Four of these guide the rising frame of a machine stand, each sliding on a fixed upright post. We build 200 stands, so 800 pieces.

Heights are from the foot of the post. The post is 45 mm square, 400 mm tall and carries 0.08 mm of powder on each face. It is welded and may stand 0.5 mm out of place. At the lowest setting the underside of the top rail, which is welded across your upper end, is at 460 mm. Keep the lower end at least 10 mm above the post's foot, where there are weld beads. The frame rises 242 mm from there, and at least 100 mm of post must still be engaged. A 50 mm square tie is welded to one side, with its underside at 135 mm in the lowest setting.

Each one passes 0.21 kN down to the tie. Dusty hall.

The fit on the post decides this part; 0.21 kN on 300 mm² of tube is next to nothing. Square tube of 50 × 1.6 mm has a 46.8 mm bore, which leaves 1.8 mm of play. Powder on post and sleeve takes 0.32 mm of it at the mouth, so 0.74 mm stays on each side against a post that may be 0.5 mm out. A 2 mm wall would leave 0.34 mm and could bind.

The length is 445 mm. That puts the mouth 15 mm above the post's foot at the lowest setting, clear of the beads. Raised by 242 mm, the mouth is at 257 mm and 143 mm of post is still inside.

It is S235, so it welds easily to the rail and tie, sawn square at both ends and powder coated after welding. There are no holes, and the open end faces down, so dust doesn't collect in the guide.

The model, in CadQuery:

```python
"""Sleeve, lying along x with its middle at the origin. On the stand x points up, and the mouth is the end at -x."""

import cadquery as cq

UPPER_TUBE = 50
CORNER_R = 3.5
WALL = 1.6  # leaves a sleeve 1.8 of play on its post, 1.5 when both are coated
SLEEVE_L = 445
size = UPPER_TUBE
wall = WALL
length = SLEEVE_L
corner_r = CORNER_R

outer = (
    cq.Workplane("YZ")
    .rect(size, size)
    .extrude(length / 2, both=True)
    .edges("|X")
    .fillet(corner_r)
)
bore = (
    cq.Workplane("YZ")
    .rect(size - 2 * wall, size - 2 * wall)
    .extrude(length / 2, both=True)
    .edges("|X")
    .fillet(corner_r - wall)
)

result = outer.cut(bore)
```
